- Carries three sprung pressing rods up and down in an inspection station, on one air cylinder.
- Datum: the cylinder's axis, mm.
- Above, on the axis: a floating joint with an M16 x 1.5 stud, which passes no bending.
- Above: two vertical 20 mm guide rods at (-45,75) and (45,-75), with M8 threads in their ends.
- Below: three flanged bushes for the pressing rods at (5,-120), (50,0) and (69,80). Body 18 mm; flange 42 mm with three M4 screws on a 30 mm circle.
- Normal load: 43 N up at each bush. If something jams, the full 980 N may land on one.
- The plate is lifted by air on every cycle, so weight counts.
- 12 a year, indoor use.

Weight and accurate bores point to aluminium: 6061, milled, with the guide sockets and bush seats bored in one clamping so that their axes stay parallel, then anodised.

The plate is 150 x 280 x 20 mm and set 15 mm off the cylinder's axis. That brings its edge out to the flange of the bush at x 69. The worst jam puts 980 N on the bush 120 mm out. Across the middle, less the joint's thread and one bush bore, 116 mm of width is left: 980 x 120 / (116 x 20² / 6) = 15 MPa.

Each guide rod stands in a 20 mm socket, 6 mm deep, which places it. An M8 screw from below pulls it down, its head sunk 8.5 mm, with a 5.5 mm web between. The M16 thread uses the full 20 mm. The bush seats are fitted bores with lead-ins, and the flange screws have blind M4 threads.

The model, in CadQuery:

```python
"""Moving plate."""

import math
import cadquery as cq

PITCH = {3: 0.5, 4: 0.7, 5: 0.8, 6: 1, 8: 1.25, 10: 1.5, 16: 1.5}
TAP_DRILL = {3: 2.5, 4: 3.3, 5: 4.2, 6: 5, 8: 6.8, 10: 8.5, 16: 14.5}
CLEARANCE = {3: 3.4, 4: 4.5, 5: 5.5, 6: 6.6, 8: 9, 10: 11}
COUNTERBORE = {5: (9.5, 5.3), 6: (11, 8), 8: (14, 8.5)}
DRILL_POINT = 118
LEAD_IN = 0.5
SMALL_CORNER = 1
SLIDE_L = 150
SLIDE_W = 280
SLIDE_T = 20
SLIDE_SHIFT = 15
GUIDES = [(-45, 75), (45, -75)]
GUIDE_D = 20
GUIDE_SEAT = 6
ROD_BUSH = {"bore": 12, "seat": 18, "length": 36, "flange": 42, "circle": 30}
SPRUNG = {"A": (5, -120, 1252), "B": (50, 0, 1271), "C": (69, 80, 1245)}


def tapped(m, length):
    depth = length + math.ceil(2.5 * PITCH[m])
    r = TAP_DRILL[m] / 2
    return (
        cq.Workplane("XZ")
        .polyline([
            (0, 0),
            (m / 2, 0),
            (m / 2, length),
            (r, length),
            (r, depth),
            (0, depth + point_length(TAP_DRILL[m])),
        ])
        .close()
        .revolve(360, (0, 0), (0, 1))
    )


def bush_screws(bush, x=0, y=0):
    r = bush["circle"] / 2
    return [(x + r * math.cos(math.radians(a)), y + r * math.sin(math.radians(a))) for a in (90, 210, 330)]


def point_length(d):
    return d / 2 / math.tan(math.radians(DRILL_POINT / 2))


rods = [(x, y) for x, y, _ in SPRUNG.values()]
screws = [p for x, y in rods for p in bush_screws(ROD_BUSH, x, y)]
seat, seat_depth = COUNTERBORE[8]

plate = (
    cq.Workplane("XY")
    .box(SLIDE_L, SLIDE_W, SLIDE_T, centered=(True, True, False))
    .translate((SLIDE_SHIFT, 0, 0))
    .edges("|Z")
    .chamfer(SMALL_CORNER)
)

# Guide seats and H7 bush holes, each with a lead-in
plate = (
    plate.copyWorkplane(cq.Workplane("XY", origin=(0, 0, SLIDE_T)))
    .pushPoints(GUIDES)
    .circle(GUIDE_D / 2)
    .cutBlind(-GUIDE_SEAT)
    .pushPoints(rods)
    .hole(ROD_BUSH["seat"])
    .faces("<Z or >Z")
    .edges("%CIRCLE")
    .chamfer(LEAD_IN)
)

# Guide screws, counterbored from below
plate = (
    plate.copyWorkplane(cq.Workplane("XY", origin=(0, 0, SLIDE_T)))
    .pushPoints(GUIDES)
    .hole(CLEARANCE[8])
    .pushPoints([(0, 0)])
    .hole(16)  # M16 x 1.5 stud of the floating joint
    .copyWorkplane(cq.Workplane("XY"))
    .pushPoints(GUIDES)
    .circle(seat / 2)
    .cutBlind(seat_depth)
)

# Bush screws
screw_hole = tapped(4, 9).val()
plate = plate.cut(
    cq.Workplane("XY").pushPoints(screws).eachpoint(lambda loc: screw_hole.moved(loc))
)

result = plate
```
